Four solenoid valves run a pneumatic labelling head. They need one common base inside a control box, with air at 4.5 bar.

- Valves: 10 mm wide, upright, side by side. Each has five ports in a row at 6.5 mm pitch (from the top 5, 4, 1, 2, 3) and M2.5 screws 19.5 mm above and below port 1. The body reaches 23 mm above port 1.
- In order from the front: double 3/2, 5/3, 5/2, 5/3.
- The 5/2 valve uses only port 4 as its outlet, and must hold that line shut at rest.
- One outlet must give supply pressure to a gauge.
- Tubes leave upward by M5 fittings. The first valve's two outlets lie under lid holes, 30.5 and 19 mm from the mounting plate and 7 mm behind the block's front.
- Supply and silencers have M7 threads and face forward.
- The mounting plate lies against the side opposite the valves and has clearance holes for M4 screws: 7 and 42 mm from the block's front at 50 mm below its top, and 24.5 mm at 10 mm below.

Every passage should be a straight drilled hole whose mouth is used, so that nothing needs plugging. The block is 6061-T6, 42 × 49 × 58 mm, squared from the valve face and drilled from four sides.

Valves sit at 11.5 mm pitch, which leaves 1.5 mm between them. Port 1 lies 23 mm below the top, so the valve bodies end flush with it.

Three 5 mm galleries run back from the front face, 5.2 mm behind the valve face: supply in the middle, exhausts above and below. Short 3.3 mm holes join them to the valves. Longer ones pass between the galleries, with at least 1.8 mm of wall, to two rows of vertical ducts under the M5 outlets.

At the 5/2 valve, port 5 is left undrilled, so the line has no way out at rest. Its port 1 hole runs on to the far outlet and feeds the gauge.

The part in CadQuery (millimetres):

```python
"""Manifold. Sub-base of the four valves, with one supply and two exhaust galleries.
The valve face is x = 0 and the mounting plate's side x = 42; the front is y = 0 and the top z = 0."""

import cadquery as cq

BOX_W = 70
MANIFOLD_X = 28
MANIFOLD_D = 49
MANIFOLD_H = 58
STATIONS = [7 + 11.5 * k for k in range(4)]  # vacuum and support air, stroke, blow air, swing
BLOW_STATION = STATIONS[2]
ROWS, GALLERY_X = (11.5, 23), 5.2
PORT_1 = -23
PORT_PITCH = 6.5
VALVE_SCREWS = 19.5
MANIFOLD_SCREWS = [(7, -50), (42, -50), (24.5, -10)]
PITCH = {2.5: 0.45, 4: 0.7, 5: 0.8, 7: 1}
X, Y, Z = cq.Vector(1, 0, 0), cq.Vector(0, 1, 0), cq.Vector(0, 0, 1)


def turned(profile, at, way):
    """Revolves (radius, depth) points about an axis that starts at a point and runs along way."""
    solid = cq.Workplane("XZ").polyline(profile).close().revolve(360, (0, 0, 0), (0, 1, 0)).val()
    return solid.moved(cq.Plane(origin=at, normal=way).location)


def plain(d, at, way, depth):
    return turned([(0, 0), (d / 2, 0), (d / 2, depth), (0, depth + 0.3 * d)], at, way)


def tapped(d, at, way, depth):
    """The thread's full diameter, then the drill that goes before the tap."""
    core, deep = round(d - PITCH[d], 2), depth + 2 * PITCH[d]
    return turned([(0, 0), (d / 2, 0), (d / 2, depth), (core / 2, depth), (core / 2, deep), (0, deep + 0.3 * core)], at, way)


FEEDS = [(1, -1), (1, -1), (1, 0), (1, -1)]
OUTLETS = [tapped(5, (x, y, 0), -Z, 5.5) for y in STATIONS for x in ROWS]
GALLERY_ENDS = [(GALLERY_X, 0, PORT_1 + 2 * k * PORT_PITCH) for k in (-1, 0, 1)]
GALLERIES = [tapped(7, at, Y, 5) for at in GALLERY_ENDS]
MANIFOLD_DUCTS = [
    [plain(5, at, Y, STATIONS[-1] + 2) for at in GALLERY_ENDS],
    [plain(4.2, (x, y, 0), -Z, 1 - PORT_1 - k * PORT_PITCH) for y, feeds in zip(STATIONS, FEEDS) for x, k in zip(ROWS, feeds)],
    [plain(3.3, (0, y, PORT_1 + k * PORT_PITCH), X, deep) for y, feeds in zip(STATIONS, FEEDS)
     for k, deep in {-2: GALLERY_X, 0: GALLERY_X, 2: GALLERY_X, **dict(zip(feeds, ROWS))}.items() if (y, k) != (BLOW_STATION, 2)],
]
MANIFOLD_HOLES = [
    OUTLETS,
    GALLERIES,
    [tapped(2.5, (0, y, PORT_1 + s * VALVE_SCREWS), X, 5.5) for y in STATIONS for s in (-1, 1)],
    [tapped(4, (BOX_W - MANIFOLD_X, y, z), -X, 10) for y, z in MANIFOLD_SCREWS],
]

result = (
    cq.Workplane("XY", origin=(0, 0, -MANIFOLD_H))
    .box(BOX_W - MANIFOLD_X, MANIFOLD_D, MANIFOLD_H, centered=False)
)
for holes in MANIFOLD_DUCTS + MANIFOLD_HOLES:
    result = result.cut(cq.Compound.makeCompound(holes))
```
